- First link of a robot arm; it swings and rises, and carries the forearm's joint.
- Datum: shoulder axis; z = 0 at the open underside. The elbow axis is at x = 431.5 mm.
- Shoulder: a hub with a 75 mm bore sits on z = 82, held by four M8 on a 98 mm circle. Shaft bearing 47 × 12 mm, z = 73 to 85.
- Elbow: bearing 72 × 27 mm, z = 70 to 97, kept by a circlip. The forearm turns above z = 107.
- Inside: a 30 mm toothed belt at z = 25 to 55 on pulleys of 61 and 76 mm; a tension pulley on an M8 screw at (100, −17), seated at z = 57.
- The wrist's 6 mm cable and 4 mm air hose come down out of the hub at x = 57 mm, pass between the belt's two runs and lie in the cover as far as the elbow. They need a 15 mm hole through the shoulder.
- A stiff cover closes the underside with eight M4 screws.
- Peak loads: 225 N m bending, 90 N m twist.
- Light and affordable at 400 a year.

The belt needs a hollow link, open below for fitting, with two accurate bearing seats. I cast it in A356-T6 with 4 mm walls and 1.5° of draft; sand patterns are affordable at 400 a year.

The plan tapers from 70 mm radius at the shoulder to 53 mm at the elbow. Without the cover, bending gives about 225,000 × 56 / 720,000 = 18 N/mm² at the rim.

Twist is the harder load. As an open channel the link would be several hundred times softer than as a closed box, so eight screw pillars tie the cover to the rim.

The shoulder has a 16 mm pad for the hub's screws and a 3 mm spigot that centres the hub. A barrel 105 mm high holds the elbow bearing, 2 mm under the forearm. Both bearing seats and the spigot are cut in one set-up, which keeps the axes parallel.

CAD program (CadQuery, mm):

```python
"""Upper arm."""

import math
import cadquery as cq

UPPER_L = 431.5
DRAFT = 1.5
SLOPE, CAST_R = math.tan(math.radians(DRAFT)), 2.5
WRIST_TUBE_AT = (57, 0)
WIDE_FIT = 0.12
TIGHT = 0.02
HUB_Z = 1285
HUB_PCD = 98
GRIP_RING_D = 75
UPPER_Z, UPPER_H, UPPER_R, BARREL_R, BARREL_H, LINK_WALL = 1203, 80, (70, 53), 56, 105, 4
UPPER_PAD = (66, HUB_Z - UPPER_Z)
CLIP_GROOVE = (75, 2.65)  # for a DIN 472 ring in a bore of 72
BELLY_SCREWS = [(x, s * y) for x, y in ((-40, 50), (135, 58), (245, 54), (350, 50.5)) for s in (-1, 1)]
IDLER_AT = (100, -17)
IDLER_Z = 57
IDLER_HUB = (20, 38)
ELBOW_BEARING_Z = 1273
PITCH = {3: 0.5, 4: 0.7, 5: 0.8, 6: 1, 8: 1.25, 10: 1.5, 12: 1.75, 16: 2, 24: 3}
CLEAR = {3: 3.4, 4: 4.5, 5: 5.5, 6: 6.6, 8: 9, 10: 11, 12: 13.5, 16: 17.5}
SINK = {4: 8, 5: 9, 6: 11, 8: 15, 10: 18, 12: 20, 16: 25}
BEARINGS = {"608": (8, 22, 7), "6001": (12, 28, 8), "6002": (15, 32, 9), "6005": (25, 47, 12), "3207": (35, 72, 27)}  # a seat drawn at a ring's own size is a light press fit, k5 or K7
LEAD_IN = 0.5


def circle_of(pcd, count, start=0.0):
    turns = [math.radians(start + 360 * k / count) for k in range(count)]
    return [(pcd / 2 * math.cos(a), pcd / 2 * math.sin(a)) for a in turns]


def hole(z, points, d, depth):
    """The room of round holes that start at z and go up, or down if depth is negative."""
    return cq.Workplane("XY", origin=(0, 0, z)).pushPoints(points).circle(d / 2).extrude(depth)


def seat(z, x, d, depth):
    """A fitted bore with a lead-in."""
    lead = cq.Solid.makeCone(d / 2, d / 2 + LEAD_IN, LEAD_IN, cq.Vector(x, 0, z - LEAD_IN))
    return hole(z, [(x, 0)], d, -depth).union(cq.Workplane(obj=lead))


def tapped(z, points, d, screw_in):
    """A blind thread, two pitches deeper than the screw goes, drilled three more."""
    thread = hole(z, points, d, screw_in + 2 * PITCH[d])
    return thread.union(hole(z, points, round(d - PITCH[d] + 0.01, 1), screw_in + 5 * PITCH[d]))


def cast_boss(z, points, d, height):
    """A boss with draft, d across at its free end, which lies at z. It goes up, or down if height is negative."""
    root = d / 2 + abs(height) * SLOPE
    if height > 0:
        cone = cq.Solid.makeCone(d / 2, root, height)
    else:
        cone = cq.Solid.makeCone(root, d / 2, -height, cq.Vector(0, 0, height))
    return cq.Workplane("XY", origin=(0, 0, z)).pushPoints(points).eachpoint(lambda at: cone.moved(at))


def creases(body, hollow):
    """The sharp edges of a casting that lie in a corner, or those of a core that stand out."""
    part = body.val()
    faces, found = [(face, face.Edges()) for face in part.Faces()], []
    for edge in part.Edges():
        middle = edge.positionAt(0.5)
        normals = [face.normalAt(middle).normalized() for face, rim in faces if any(edge.isSame(e) for e in rim)]
        if len(normals) == 2 and normals[0].getAngle(normals[1]) > math.radians(25):
            if part.isInside(middle + (normals[0] - normals[1]).normalized() * 0.2) == hollow:
                found.append(edge)
    return found


def link_plan(r0, r1, length, z):
    """Two circles and their tangents."""
    s = (r0 - r1) / length
    c = math.sqrt(1 - s * s)
    return (
        cq.Workplane("XY", origin=(0, 0, z))
        .moveTo(r0 * s, r0 * c)
        .threePointArc((-r0, 0), (r0 * s, -r0 * c))
        .lineTo(length + r1 * s, -r1 * c)
        .threePointArc((length + r1, 0), (length + r1 * s, r1 * c))
        .close()
        .val()
    )


def upper_plan(z, inset):
    return link_plan(*(r - inset - z * SLOPE for r in UPPER_R), UPPER_L, z)


def make_upper_arm_skin():
    """The rim lies on z = 0."""
    link = cq.Solid.makeLoft([upper_plan(0, 0), upper_plan(UPPER_H - 10, 0), upper_plan(UPPER_H, 9)], True)
    skin = (
        cq.Workplane(obj=link)
        .union(cast_boss(BARREL_H, elbow, 2 * (BARREL_R - BARREL_H * SLOPE), -BARREL_H))
        .union(cast_boss(UPPER_PAD[1] + 3, shoulder, 2 * UPPER_R[0] - 8, -16))
    )
    return skin.newObject(creases(skin, hollow=True)).fillet(CAST_R)


def make_upper_arm_room():
    link = cq.Solid.makeLoft(
        [upper_plan(0, LINK_WALL), upper_plan(UPPER_H - 12, LINK_WALL), upper_plan(UPPER_H - LINK_WALL, LINK_WALL + 7)], True
    )
    room = (
        cq.Workplane(obj=link)
        .cut(cast_boss(UPPER_PAD[0] - 2, shoulder, 2 * UPPER_R[0] + 6, 30))
        .cut(cast_boss(bearing - 7, elbow, 2 * BARREL_R, 30))
        .cut(cast_boss(0, BELLY_SCREWS, 11, UPPER_H))
        .cut(cast_boss(IDLER_Z, [IDLER_AT], IDLER_HUB[0], 30))
    )
    upright = [e for e in creases(room, hollow=False) if e.BoundingBox().zlen > 20]
    return room.newObject(upright).fillet(CAST_R)


shoulder, elbow, bearing = [(0, 0)], [(UPPER_L, 0)], ELBOW_BEARING_Z - UPPER_Z
hub_screws = circle_of(HUB_PCD, 4, 45)
around_spigot = (
    cq.Workplane("XY", origin=(0, 0, UPPER_PAD[1]))
    .circle(UPPER_R[0])
    .circle((GRIP_RING_D - WIDE_FIT) / 2)
    .extrude(3)
)

result = (
    make_upper_arm_skin()
    .cut(make_upper_arm_room())
    .cut(hole(UPPER_PAD[0] - 2, hub_screws, SINK[8], 2))
    .cut(around_spigot)  # leaves the hub's spigot
    .cut(seat(UPPER_PAD[1] + 3, 0, BEARINGS["6005"][1] - TIGHT, BEARINGS["6005"][2]))
    .cut(hole(UPPER_PAD[1], shoulder, 41, -22))
    .cut(hole(UPPER_PAD[1], hub_screws, CLEAR[8], UPPER_PAD[0] - UPPER_PAD[1]))
    .cut(hole(UPPER_PAD[1], [(WRIST_TUBE_AT[0] - 1, 0)], 15, UPPER_PAD[0] - UPPER_PAD[1] - 2))
    .cut(seat(BARREL_H, UPPER_L, BEARINGS["3207"][1], BARREL_H - bearing))
    .cut(hole(BARREL_H, elbow, 64, -45))
    .cut(hole(bearing + BEARINGS["3207"][2], elbow, *CLIP_GROOVE))
    .cut(tapped(0, BELLY_SCREWS, 4, 8.5))
    .cut(tapped(IDLER_Z, [IDLER_AT], 8, 12))
)
```
